We need a seal between the drone's top plate and the hood over its flight controller. Rain runs across the plate and must not get through the opening under the hood.

The opening is eight-sided: 127 mm across the four main flats, 104 mm across the four diagonal ones, with 4 mm corner radii. The hood's foot is a flat nylon band 6 mm wide, starting at the opening's edge and running all round. When the hood is screwed down, its foot stands 2.7 mm above the plate. The hood hangs from four screws near its top, so the foot can't be pulled down hard. It comes off for service and goes back on the same seal. Temperatures run from -20 to 40 °C. Quantity: 100 a year.

The seal has to fill a 2.7 mm gap under a light foot that nothing pulls down locally. That calls for something soft, so I use closed-cell foam, which doesn't soak up water.

The sheet is 4 mm thick. Closing to 2.7 mm squeezes it by 1.3 mm, about a third, which leaves some reserve where plate or foot isn't flat. A solid rubber strip squeezed that far would lift the foot.

The ring is cut in one piece, so there is no joint to leak. Its inner edge follows the opening and its width is the foot's 6 mm, which makes it 139 mm across the main flats and 116 mm across the diagonals. The outer corners have a 10 mm radius and keep the band even round the bends. Laser cutting from sheet needs no tool. An adhesive back holds the ring to the plate when the hood is lifted off.

CAD program (build123d, mm):

```python
"""Hood gasket."""

import math
from build123d import *

HOOD_FLAT, HOOD_DIAGONAL, HOOD_WALL = 66, 54.5, 2.5
GASKET_W = 6
GASKET_T = 4


def turned(points, angles):
    """Points of a plan, repeated at each angle about the origin."""
    return [(x * math.cos(a) - y * math.sin(a), x * math.sin(a) + y * math.cos(a))
            for a in map(math.radians, angles) for x, y in points]


QUARTERS = (0, 90, 180, 270)


def outline(points):
    """A closed outline; a third number rounds that corner."""
    with BuildSketch() as flat:
        with BuildLine():
            Polyline(*[p[:2] for p in points], close=True)
        make_face()
        for x, y, radius in [p for p in points if len(p) == 3]:
            fillet(flat.vertices().sort_by_distance((x, y, 0))[0], radius)
    return flat.sketch


def octagon(flat, diagonal, radius):
    side = diagonal * math.sqrt(2) - flat
    return outline([(x, y, radius) for x, y in turned([(flat, -side), (flat, side)], QUARTERS)])


def hood_band(width):
    """A band round the top plate's opening."""
    flat, diagonal = HOOD_FLAT - HOOD_WALL, HOOD_DIAGONAL - HOOD_WALL
    with BuildSketch() as band:
        add(octagon(flat + width, diagonal + width, 4 + width))
        add(octagon(flat, diagonal, 4), mode=Mode.SUBTRACT)
    return band.sketch


with BuildPart() as gasket:
    extrude(hood_band(GASKET_W), amount=GASKET_T)

result = gasket.part
```
